- A block that hangs under a sliding box. In one place it tows a cable chain; in another it strikes the end buffers. The same part must do both.
- Datum: the box's underside, depths measured down from it.
- Box floor: 3 mm sheet, fixed by countersunk M4 × 12 screws from inside.
- Chain: an end link 18 mm wide beside the block, threaded M4 at depths of 26 and 41 mm, joined by M4 × 30 screws.
- Buffers: 15 mm rubber, centred 17 mm down, pressing with up to 200 N along the slide.
- A tray floor passes 50 mm down.
- 800 a year.

Both jobs need a short post, so one block is turned through 90 degrees for the second. It is 48 mm long, which leaves 2 mm over the tray floor.

The section is 24 × 12 mm flat bar, sawn to length, drilled, tapped and anodised. The M4 × 30 screws pass the 24 mm and leave 6 mm for the link's threads.

Two M4 threads in the top stand 13 mm apart along the long side. Buffers push along that side too: 200 N at 17 mm is 3.4 N m, and the far screw, 18.5 mm from the tipping edge, takes 184 N. The threads are 11 mm deep for 9 mm of screw.

Two 4.5 mm cross holes serve the chain. In the buffer position they are simply unused.

CAD program (CadQuery, mm):

```python
"""Head lug. z points up from a level 53 mm below the box's underside, so its top is at z = 53 and a depth is 53 - z."""

import cadquery as cq


def pm(size):
    return (-size, size)


def grid(firsts, seconds):
    return [(a, b) for a in firsts for b in seconds]


PITCH = {3: 0.5, 4: 0.7, 5: 0.8, 6: 1, 8: 1.25, 10: 1.5, 12: 1.75}
CLEAR = {3: 3.4, 4: 4.5, 5: 5.5, 6: 6.6, 8: 9, 12: 13.5}
RAILS = {15: (15, 9.7, 4, 34, 61, 28, 26, 26), 20: (17.5, 9, 5, 44, 77, 30, 32, 36)}
PAN_T = 3
BAR_T = 12
BLOCK_TOP = PAN_T + BAR_T + RAILS[15][5]
SHOE_T = 10
HEAD_LOW = BLOCK_TOP + SHOE_T
HEAD_LUG_L, HEAD_LUG_T, HEAD_LUG_LOW, HEAD_LUG_SCREWS, CHAIN_END_SCREW_ZS = 24, 12, 5, grid(pm(6.5), [0]), (12, 27)


def tap(points, d, depth):
    """A blind thread, with its core hole three pitches deeper."""
    core = round(d - PITCH[d] + 0.01, 1)
    return points.cboreHole(core, d, depth, depth + 3 * PITCH[d])


lug = cq.Workplane("XY", origin=(0, 0, HEAD_LUG_LOW)).box(
    HEAD_LUG_L, HEAD_LUG_T, HEAD_LOW - HEAD_LUG_LOW, centered=(True, True, False)
)
lug = tap(lug.faces(">Z").workplane().pushPoints(HEAD_LUG_SCREWS), 4, 11)
lug = (
    lug.copyWorkplane(cq.Workplane("YZ", origin=(HEAD_LUG_L / 2, 0, 0)))
    .pushPoints(grid([0], CHAIN_END_SCREW_ZS))
    .hole(CLEAR[4])
)

result = lug
```
